A dial on a lawn robot sets seven cutting heights. The user stands over it and needs to see which one is chosen; this part carries the marks.

- Datum: the dial's axis and its flat top, 52 mm across. The part is fixed there and turns with it.
- A round cap, 36 mm across and 2 mm high, fills the middle. It is pressed in from above once this part is fixed, and comes out the same way. Near its foot, up to 0.6 mm high, a moulding stub may stick out by 0.5 mm.
- The heights lie 45° apart over 270°. A fixed pointer stands at 270°; at the middle height, the middle mark faces it.
- No load beyond a hand brushing over it
- Sun, rain, grass juice; marks must not wear off
- 20,000 a year

Printed marks would fade or rub away, so the marks are part of the shape: seven grooves, each 1.2 mm wide and 0.4 deep, spaced 45° with the middle one at 270°. In the tool they are raised ticks. With all seven alike, the user couldn't tell the lowest cut from the highest. So their length grows in steps of 0.5 mm, from 1 mm at 45°, the lowest cut, by way of 270° to 4 mm at 135°, the highest.

The ring is 50 mm across, which leaves a 1 mm border of the dial's top, and 2 mm thick, flush with the cap. Its bore is 37.8 mm wide at the foot and clears the cap by at least 0.9 mm all round, over the full height. The cap comes from above, so its moulding stub of 0.5 mm has to pass the whole bore. A clearance of 0.2 mm would be 0.3 mm short, even if the bore were widened at its foot; 0.9 mm leaves the stub 0.4 mm to spare, whichever way the cap is turned.

It is moulded in red ASA, which stands the sun and contrasts with a dark dial. The flat underside is for glue: with no load to carry, clips would only add features to a thin ring. The edges taper by 3° so that it leaves the tool easily.

CAD program (CadQuery, mm):

```python
"""Scale ring."""

import cadquery as cq

DIAL_TURN = 135
DIAL_CLICKS = 7
CAP_R = 18
CAP_RELIEF = 0.9  # round the cap over the bore's full height: the vestige of the cap's gate passes it from above


bore = cq.Workplane("XY").circle(CAP_R + CAP_RELIEF).extrude(2, taper=-3)
ring = cq.Workplane("XY").circle(25).extrude(2, taper=3).cut(bore)

# the marks shorten from the highest cut, at 135 degrees, to the lowest, at 45
for k in range(DIAL_CLICKS):
    mark = (
        cq.Workplane("XY", origin=(0, 0, 2))
        .polarArray(21.6, -90 - DIAL_TURN + k * 2 * DIAL_TURN / (DIAL_CLICKS - 1), 360, 1)
        .rect(4 - 0.5 * k, 1.2)
        .extrude(-0.4)
    )
    ring = ring.cut(mark)

result = ring
```
